A toy launcher blows gel beads out with a spring-driven piston. One piece should join pump, breech and barrel on one axis. Datum: the pump's front end, on the axis; x to the rear.

- Piston: 12.3 mm, with an O-ring of 1.5 mm cord on a 10 mm groove floor, 3.8 mm behind the datum at rest. It draws back 20 mm, against a spring of up to 11 N.
- A rubber washer, 12.6 x 1.5 mm, is pressed in at x = 0.
- A nozzle of 8 mm, whose tip rests at x = -18.4, slides rearwards by 10.2 mm. A finger, 4.2 mm high and 1.45 mm thick, moves it from the left, starting at x = -14.5.
- The barrel is 10 mm outside and ends at x = -19.4. A 7 x 1.5 mm O-ring behind it must be squeezed.
- Beads of 7.3 mm fall in at x = -12, from a hopper spout of 10.4 mm, 1.2 mm long, whose shoulder stands 5.8 mm above the axis.
- The case holds 15.5 mm at the mouth, x = 25.3, and 11.1 mm just ahead of the pump.
- A return spring pushes rearwards with up to 1.8 N on a seat at x = 20, 9.4 mm left and 2 mm up.
- 100,000 a year.

One moulding keeps pump, nozzle and barrel in line, which separate pieces would need adjusting for. ABS is enough: 11 N of piston force on 125 mm² is 0.09 MPa of air.

The pump's bore needs draft, and the taper helps. It is 13 mm at the mouth and 12.56 mm at the head. The O-ring is squeezed about 13 % where the shot ends, and hardly at all when drawn. The motor pulls against less drag, at the price of some leakage early in the stroke.

The outside is 15.4 mm, so walls are 1.2 to 1.4 mm. Ahead of it, the breech has an 8.15 mm bore for the nozzle, with a slot on the left for the finger. The barrel's socket is 10.1 mm and leaves 1.3 mm for the 1.5 mm ring. The feed hole is 8.4 mm, with a recess on top for cementing the spout.

A lug 2 mm thick takes the spring. The mould splits through both axes, and three slides pull bore, socket and feed.

The model, in FreeCAD:

```python
"""Cylinder. Cylinder, breech and feed neck in one; the axis is x, through the origin, which lies 64 mm ahead of the pump's front end. Heights among the constants count from the toy's floor, 116 mm under the axis. The tappet's finger passes through a slot in the breech's left side."""

import math
import FreeCAD as App
import Part
from FreeCAD import Vector

LEAST_DRAFT = 0.6
GLUE_GAP = 0.06  # what a cemented peg is smaller
PLAY = 0.2  # running clearance between mouldings
LEAD_IN = 0.3
BARREL_Z = 116
TUBE_D = 10
TUBE_X = (-77, 44.6)
BEAD_RING_SEAT = 1.3
BREECH_X, BREECH_D, FEED_D, FEED_Z, FEED_SPIGOT = 52, 11, 8.4, 121.8, (10.4, 1.2)
CYLINDER_X, CYLINDER_D, CYLINDER_BORE = (64, 89.3), 15.4, 13  # the bore at its mouth; it squeezes the O-ring by 13 % at most
NOZZLE_D = 8
NOZZLE_TRAVEL = 10.2
NOZZLE_GROOVE = (49.4, 51, 6.6)  # x from, to; diameter
TAPPET_Y = (-7.9, -10.9)
TAPPET_ARM_H = 4.2
TAPPET_SPRING = dict(wire=0.3, outer=3.6, active_coils=22, free_length=30, fitted_length=19.8)  # 0.9 N at rest, 1.8 N drawn
TAPPET_SPRING_AT, TAPPET_LUG_T = (84, -9.4, 118), 2  # its seat, a lug on the cylinder
HOPPER_X = (46.1, 119)


def oblong(x0, x1, z0, z1, y):
    """A rectangular wire square to y."""
    return Part.makePolygon([Vector(x0, y, z0), Vector(x1, y, z0), Vector(x1, y, z1), Vector(x0, y, z1), Vector(x0, y, z0)])


def prism(x0, x1, z0, z1, start, end, draft):
    """A rectangular block along y from start to end; it narrows on the way by the draft."""
    inset = abs(end - start) * math.tan(math.radians(draft))
    return Part.makeLoft([oblong(x0, x1, z0, z1, start),
                          oblong(x0 + inset, x1 - inset, z0 + inset, z1 - inset, end)], True, True)


def turned(profile):
    """A profile of (x, r) revolved about x."""
    points = [Vector(x, r, 0) for x, r in profile]
    face = Part.Face(Part.makePolygon(points + points[:1]))
    return face.revolve(Vector(0, 0, 0), Vector(1, 0, 0), 360)


def bore(d, start, end, draft=0, lead=0):
    """A hole along x of diameter d at end, wider toward start by the draft. lead: its countersunk mouth at start."""
    r = d / 2
    root = r + abs(end - start) * math.tan(math.radians(draft))
    return turned([(start, 0), (start, root + lead), (start + math.copysign(lead, end - start), root), (end, r), (end, 0)])


x0, x1 = CYLINDER_X
socket, shoulder, top = TUBE_X[1] - 6, TUBE_X[1] + BEAD_RING_SEAT, FEED_Z - BARREL_Z
(seat_x, _, spring_z), half = TAPPET_SPRING_AT, TAPPET_ARM_H / 2 + PLAY

cylinder = turned([(socket, 0), (socket + 0.1, TUBE_D / 2 + 1.2), (shoulder + 0.6, TUBE_D / 2 + 1.2), (shoulder + 1.3, BREECH_D / 2), (x0 - 1.45, BREECH_D / 2), (x0 - 1.42, CYLINDER_D / 2 - 1),
                   (x0 - 0.4, CYLINDER_D / 2), (x1 - 0.05, CYLINDER_D / 2), (x1, 0)])
neck = Part.makeCylinder((FEED_SPIGOT[0] + 2.2) / 2, top - half - 0.6, Vector(BREECH_X, 0, half + 0.6))
cylinder = cylinder.fuse(neck).removeSplitter()
hopper_x = HOPPER_X[0] - 0.2
cylinder = cylinder.cut(Part.makeBox(BREECH_X - hopper_x, 2 * TUBE_D, 1, Vector(hopper_x, -TUBE_D, top)))  # the hopper stands here

lug_z, lug_half = spring_z - BARREL_Z, TAPPET_SPRING["outer"] / 2
lug = prism(seat_x - 0.04, seat_x + TAPPET_LUG_T + 0.02, lug_z - lug_half + 0.1, lug_z + lug_half - 0.1, -6, TAPPET_Y[1], LEAST_DRAFT)
cylinder = cylinder.fuse(lug).removeSplitter()

cylinder = cylinder.cut(bore(CYLINDER_BORE - 0.44, x1, x0, draft=0.5, lead=LEAD_IN))
cylinder = cylinder.cut(bore(NOZZLE_D + 0.15, x0, shoulder, lead=LEAD_IN))
cylinder = cylinder.cut(bore(TUBE_D + 0.1, socket, shoulder, lead=LEAD_IN))

feed_r = FEED_D / 2
cylinder = cylinder.cut(Part.makeCone(feed_r, feed_r + top * math.tan(math.radians(0.5)), top, Vector(BREECH_X, 0, 0)))
spigot_depth = FEED_SPIGOT[1] + 0.1
cylinder = cylinder.cut(Part.makeCylinder((FEED_SPIGOT[0] + GLUE_GAP) / 2, spigot_depth, Vector(BREECH_X, 0, top - spigot_depth)))

slot = prism(NOZZLE_GROOVE[0] - 0.3, NOZZLE_GROOVE[1] + NOZZLE_TRAVEL + 0.15, -half, half, -BREECH_D / 2, -2, LEAST_DRAFT)
cylinder = cylinder.cut(slot)

result = cylinder.removeSplitter()
Part.show(result)
```
